A 13.4 kg battery slides into a vehicle from the rear, and this wall guides its left side. It must also keep the battery down and offer a thread that holds it home against 51 N, when the brakes drop while someone pushes the vehicle backwards.

In mm, x runs rearward, y left from the battery's centre line, z up from the ground. The battery fills x −129 to 241, y up to 40, z 17 to 242, and needs 1 mm of play.

- Floor: top z 16.5, 4.2 holes at x −112/−25/62/150/232, y 55.
- Battery stop: 4.2 holes at x −146, z 72/130/185, on the wall's inner side.
- Battery's clamping screw: M5 along x, at y 62, z 222; its seat is flush with the battery's end at x 241.
- Camera hood under the front end: x −204 to −132, 39 half-width at z 56 and wider below.
- Motor ends begin at y 47, around x 130.

Indoor use, 200 a year.

Guide, hold-down, lead-in and clamp can all be flanges of one sheet. I use 2 mm aluminium 5052, laser cut and folded, left bare.

The inner face stands at y 41 for the 1 mm of play. With 2 mm of sheet the outer face is at 43, which leaves 4 mm to the motors. A 24 mm foot turns outward to the floor rivets. Along the top, a 14 mm lip turns in over the battery, 1 mm above it.

At the rear the wall flares out by 20° over 32 mm, so the battery finds its way in. Above the flare, a flange turns outward at x 241 and carries an M5 clinch nut for the clamping screw.

The front end starts only at z 56, where it arches over the camera hood. Two windows take about 0.2 kg out of the web.

CAD program (OpenSCAD, mm):

```openscad
/* Left well wall. Here y runs to the right, opposite to the brief: the right wall is drawn at positive y, then mirrored to the left one at negative y. */

$fn = 96;

THIN = 1.5;
THICK = 2;
BEND_R = 2;
CORNER_R = 2;
RIVET_HOLE = 4.2;
CLINCH_HOLE = 6.4;
SKIRT_Z = 15;
FLOOR_Z = SKIRT_Z + THIN;
FLANGE = 24;
WELL_FRONT_X = -157;
WELL_FOOT_X = -125;
WELL_ARCH_Z = 56;
WELL_PLAY = 1;
WELL_LIP_X = [-120, 225];
WELL_LIP_L = 14;
FLARE_X = 250;
FLARE_Z = [24, 174];
FLARE_L = 32;
FLARE_ANGLE = 20;
WELL_RIVETS = [for (x = [-112, -25, 62, 150, 232]) [x, 55]];
GLIDE_T = 0.5;
BATTERY_L = 370;
BATTERY_W = 80;
BATTERY_H = 225;
BATTERY_X = -129;
BATTERY_Z = FLOOR_Z + GLIDE_T;
BATTERY_END_X = BATTERY_X + BATTERY_L;
WELL_Y = BATTERY_W / 2 + WELL_PLAY;
WELL_TOP_Z = BATTERY_Z + BATTERY_H + WELL_PLAY;
// the clamping screw's place, the flange's margin beside it, and the flange's lower and upper edges
HOLD_Y = 62;
HOLD_Z = 222;
HOLD_EYE = 10;
HOLD_FLANGE_Z = [200, 238];
STOP_RIVETS = [for (z = [72, 130, 185]) [-146, z]];

WEB_CORNER_R = 6;
WINDOW_X = [[-105, 55], [80, 205]];
WINDOW_Z = [45, 195];
WINDOW_R = 15;
eps = 0.1;
lap = 1;  // how far a bend's sheet runs into the web


function arc(centre, r, from, to, n = 24) =
    [for (i = [0:n]) let (a = from + (to - from) * i / n) centre + r * [cos(a), sin(a)]];

// The bend's radius on the sheet's face, and the distance from the fold to the start of the bend
function face_r(angle) = BEND_R + (angle > 0 ? THICK : 0);
function setback(angle) = face_r(angle) * tan(abs(angle) / 2);


// A bend and the plain flange that grows from it. The fold runs along z, the web lies at negative x
// with its face at y = 0; a positive angle turns away from the face.
module lip(width, length, angle, corner = CORNER_R) {
    side = sign(angle);
    back = setback(angle);
    inner = face_r(angle);
    outer = 2 * BEND_R + THICK - inner;
    centre = [-back, side * inner];
    along = [cos(angle), sin(angle)];
    tip = (length + lap) * along;

    intersection() {
        translate([0, 0, -lap])
            linear_extrude(width + 2 * lap)
                polygon(concat(
                    [[-back - lap, 0]],
                    arc(centre, inner, -90 * side, angle - 90 * side),
                    [tip, tip + THICK * [-along[1], along[0]]],
                    arc(centre, outer, angle - 90 * side, -90 * side),
                    [[-back - lap, THICK]]
                ));
        // the flange's outline, with its free corners rounded
        rotate([0, 0, angle])
            rotate([90, 0, 0])
                linear_extrude(50, center = true)
                    hull() {
                        translate([-10, 0]) square([10, width]);
                        for (y = [corner, width - corner])
                            translate([length - corner, y]) circle(corner);
                    }
    }
}


// A window with rounded corners
module window(across, up, r) {
    translate([across[0], up[0]])
        offset(r) offset(delta = -r)
            square([across[1] - across[0], up[1] - up[0]]);
}


module web() {
    front = WELL_FRONT_X;
    rear = BATTERY_END_X - BEND_R - THICK;
    high = FLARE_Z[1];
    bottom = FLOOR_Z + setback(90);
    top = WELL_TOP_Z - setback(-90);
    flare = FLARE_X - setback(FLARE_ANGLE);
    r = WEB_CORNER_R;

    translate([0, WELL_Y + THICK, 0])
        rotate([90, 0, 0])
            linear_extrude(THICK)
                difference() {
                    polygon(concat(
                        [[WELL_FOOT_X, bottom], [flare, bottom], [flare, high]],
                        arc([rear + r, high + r], r, 270, 180),
                        [[rear, top], [front, top]],
                        arc([front + r, WELL_ARCH_Z + r], r, 180, 270),
                        arc([WELL_FOOT_X - r, WELL_ARCH_Z - r], r, 90, 0)
                    ));
                    for (p = STOP_RIVETS)
                        translate(p) circle(d = RIVET_HOLE);
                    for (across = WINDOW_X)
                        window(across, WINDOW_Z, WINDOW_R);
                }
}


// it arches over the camera's shroud; its flare leads the battery in, its lip keeps it down and its flange holds it home
module right_well_wall() {
    difference() {
        union() {
            web();

            // foot
            translate([WELL_FOOT_X, WELL_Y, FLOOR_Z])
                rotate([0, 90, 0])
                    lip(FLARE_X - 6 - WELL_FOOT_X, FLANGE, 90);

            // flare
            translate([FLARE_X, WELL_Y, FLARE_Z[0]])
                lip(FLARE_Z[1] - FLARE_Z[0], FLARE_L, FLARE_ANGLE, corner = 8);

            // top
            translate([WELL_LIP_X[1], WELL_Y, WELL_TOP_Z])
                rotate([0, -90, 0])
                    lip(WELL_LIP_X[1] - WELL_LIP_X[0], WELL_LIP_L, -90, corner = 8);

            // flange
            translate([BATTERY_END_X, WELL_Y, HOLD_FLANGE_Z[0]])
                lip(HOLD_FLANGE_Z[1] - HOLD_FLANGE_Z[0], HOLD_Y + HOLD_EYE - WELL_Y, 90, corner = 6);
        }

        translate([BATTERY_END_X - THICK - eps, HOLD_Y, HOLD_Z])
            rotate([0, 90, 0])
                cylinder(h = THICK + 2 * eps, d = CLINCH_HOLE);

        for (p = WELL_RIVETS)
            translate([p[0], p[1], FLOOR_Z - eps])
                cylinder(h = THICK + 2 * eps, d = RIVET_HOLE);
    }
}


mirror([0, 1, 0]) right_well_wall();
```
